A pool cleaner's rubber tube valve works in a chamber under 35 kPa of suction. This piece closes the chamber's mouth, holds the valve's inlet and turns in a bearing. The datum is the mouth's plane.

- Chamber: 55.4 mm outside; bore 51 mm, narrowing to 50.6 mm at 21 mm depth. Two opposite windows, 8.8 mm wide, lie 3.8 to 7.3 mm deep in springy tongues that are slit to 18 mm depth.
- Seal with a 47 x 2 mm O-ring.
- Valve inlet: a 30.6 mm neck, 14.8 mm long between a 36 mm coned lip and a 36.8 mm collar, with sealing ribs of 33.2 mm.
- Bearing: 40.1 mm bore, from 3.5 to 13.5 mm outside the mouth. Leave 1 mm of end play above its face.
- Owners remove it by hand to change the valve.
- Chlorinated water; 30,000 a year.

Its clips stay in chlorinated water for years, so I choose PP and mould it.

A 2.5 mm flange rests on the chamber's mouth and leaves the 1 mm over the bearing. Suction pushes the holder inward, onto this flange, so the clips only keep it from dropping out.

The nose is 39.7 mm across and runs in the bearing. Its 32 mm bore squeezes the valve's ribs by 0.6 mm, while lip and collar stop at its two ends.

Inside the chamber the plug carries the O-ring in a groove 47.4 mm across, past the ends of the slits, where the bore is whole. The gap there is 1.6 mm, so the 2 mm cord is squeezed by a fifth.

Two barbs snap into the windows. They are rounded in plan, so a twist lifts the tongues off them, and eight notches in the flange give fingers a grip. Openings in the flange let the tool form the barbs' undersides without more slides.

CAD program (FreeCAD, mm):

```python
"""Valve holder. Closes the chamber and seats the valve's inlet; its nose runs in the bearing.
z = 0 is the nose's outer end; the chamber's mouth lies at z = 14.5, and +z points into the chamber."""

import FreeCAD as App
import Part
from FreeCAD import Vector

WALL = 2.5
NOSE_R, SEAT_R, NOSE_L, PLUG_L, PLUG_PLAY = 19.8, 16, 12, 24.5, 0.2
CLIP_L = 18
CLIP_TURN = 22
CLIP_Z = 4
CLIP_H = 3
CLIP_BARB = 0.9
CLIP_ROUND, GRIP_TURNS, GRIP_R, GRIP_DEPTH = 6.5, (45, 75, 105, 135), 5, 1.2  # a twist of the notched flange lifts the clips off the round barbs
GLAND_R, GLAND_Z, GLAND_W = 23.7, CLIP_L + 1.5, 2.7  # past the clips' slits; it squeezes the cord by a fifth
CHAMBER_R = 27.7
CHAMBER_WALL = 2.2

ORIGIN, AXIS_Z = Vector(0, 0, 0), Vector(0, 0, 1)


def polar(r, degrees, z):
    return App.Rotation(AXIS_Z, degrees).multVec(Vector(r, 0, z))


def profile(*points):
    """A closed outline of straight lines; as (radius, z) it is a section to revolve."""
    corners = [Vector(r, 0, z) for r, z in points]
    return Part.Face(Part.makePolygon(corners + corners[:1]))


plate, plug_r = NOSE_L + WALL, CHAMBER_R - CHAMBER_WALL - PLUG_PLAY
gland, end, land = plate + GLAND_Z, plate + PLUG_L, plug_r - 0.18

barb = profile((0, 0), (CLIP_ROUND, 0), (CLIP_ROUND, 0.6), (CLIP_ROUND - CLIP_BARB - 0.5, CLIP_H + 0.5), (0, CLIP_H + 0.5))
barb = barb.revolve(ORIGIN, AXIS_Z, 360).rotated(ORIGIN, AXIS_Z, 180)
barb = barb.translated(Vector(plug_r + CLIP_BARB - CLIP_ROUND, 0, plate + CLIP_Z))
barb = barb.common(Part.makeBox(CLIP_ROUND, 4 * CLIP_ROUND, CLIP_H + 3,
                                Vector(plug_r - 1.5, -2 * CLIP_ROUND, plate + CLIP_Z - 1)))

part = profile((SEAT_R + 0.3, 0), (NOSE_R - 0.6, 0), (NOSE_R - 0.1, 0.8), (NOSE_R + 0.05, NOSE_L), (CHAMBER_R, NOSE_L), (CHAMBER_R, plate),
               (plug_r, plate), (land, gland - 0.1), (GLAND_R, gland), (GLAND_R, gland + GLAND_W), (land, gland + GLAND_W + 0.1),
               (land - 0.05, end - 0.6), (land - 0.6, end), (GLAND_R - 1.3, end), (GLAND_R - 1.55, plate),
               (SEAT_R + 1.2, plate), (SEAT_R + 0.08, plate - 2), (SEAT_R - 0.05, 0.3)).revolve(ORIGIN, AXIS_Z, 360)

notch = profile((plug_r - 0.25, NOSE_L), (CHAMBER_R + 1, NOSE_L), (CHAMBER_R + 1, plate + CLIP_Z), (plug_r - 0.1, plate + CLIP_Z))
for turn in (0, 180):
    part = part.cut(notch.rotated(ORIGIN, AXIS_Z, turn - CLIP_TURN / 2).revolve(ORIGIN, AXIS_Z, CLIP_TURN))
    part = part.fuse(barb.rotated(ORIGIN, AXIS_Z, turn)).removeSplitter()

grips = [Part.makeCylinder(GRIP_R, WALL, polar(CHAMBER_R - GRIP_DEPTH + GRIP_R, side * turn, NOSE_L))
         for turn in GRIP_TURNS for side in (1, -1)]
part = part.cut(grips)

result = part
Part.show(result)
```
